Some customers hang their air filter regulator on a bracket, a 2 mm plate with a hole for an M30 × 1.5 thread, and this part clamps the plate by hand against the unit's Ø42 mm shoulder. The male thread rises 10 mm from that shoulder, the last millimetre of it chamfered. Above it sits a setting knob, Ø27.8 mm over its ribs, with its lower edge 10.5 mm from the shoulder; the knob stays on while the part is fitted or removed. The unit weighs about 0.53 kg, works at 0 to 60 °C and gets knocked, and each of the 100,000 built a year carries one.

This is a round nut for fingers, and height is what limits it. At 7 mm high on a 2 mm plate, it ends 9 mm above the shoulder. That uses the full thread up to its chamfer and leaves 1.5 mm under the knob. An M30 × 1.5 internal thread has a core of about Ø28.4 mm, so the ring passes over the Ø27.8 mm knob with 0.3 mm to spare all round.

The unit's weight is only 0.53 × 9.8 = 5 N; the hand and the knocks load the ring far more. Tightened with 3 N·m, it clamps with about 3 / (0.2 × 0.03) = 500 N. A 100 N knock at the unit's foot, 162 mm below the shoulder, tips the unit about the shoulder's edge, 21 mm from the axis, and adds about 100 × 162 / 21 = 770 N. Over half the thread's cylinder, π × 28.4 × 7 / 2 = 312 mm², that makes 1270 / 312 = 4 MPa of shear on average. Acetal yields in shear at over 20 MPa even at 60 °C, so it is strong enough, and the thread can be moulded in.

The outside is Ø37.5 mm. Twelve notches, 4.5 mm wide and 0.9 mm deep, give wet fingers a grip and leave 2.85 mm of wall outside the thread. They stop 2 mm above the base, so the face on the bracket stays a full ring. The upper edge is rounded to 0.8 mm.

The part in FreeCAD (millimetres):

```python
"""Mounting ring."""

import FreeCAD as App
import Part
from FreeCAD import Vector
from math import radians, tan

DRAFT = 0.6  # degrees: on mouldings
TAPER = 2 * tan(radians(DRAFT))  # of a diameter, over 1 mm
MOUNT_THREAD = 30
RING_D, RING_H = 37.5, 7
NOTCHES, NOTCH_W, NOTCH_DEEP, NOTCH_FROM = 12, 4.5, 0.9, 2


def notch_outline(z):
    """The notch's rectangle at height z; its sides close in by 1 degree going down."""
    inset = (RING_H - z) * tan(radians(1))
    x, y = NOTCH_DEEP - inset, NOTCH_W / 2 - inset
    corners = [(-x, -y), (x, -y), (x, y), (-x, y), (-x, -y)]
    return Part.makePolygon([Vector(RING_D / 2 + dx, dy, z) for dx, dy in corners])


ring = Part.makeCone(RING_D / 2, (RING_D - TAPER * RING_H) / 2, RING_H)
top_edge = [e for e in ring.Edges if e.CenterOfMass.z > RING_H - 0.01]
ring = ring.makeFillet(0.8, top_edge)
ring = ring.cut(Part.makeCylinder(MOUNT_THREAD / 2, RING_H + 2, Vector(0, 0, -1)))

notch = Part.makeLoft([notch_outline(NOTCH_FROM), notch_outline(RING_H)], True, True)
notches = [notch.rotated(Vector(0, 0, 0), Vector(0, 0, 1), i * 360 / NOTCHES) for i in range(NOTCHES)]
ring = ring.cut(notches)

result = ring
Part.show(result)
```
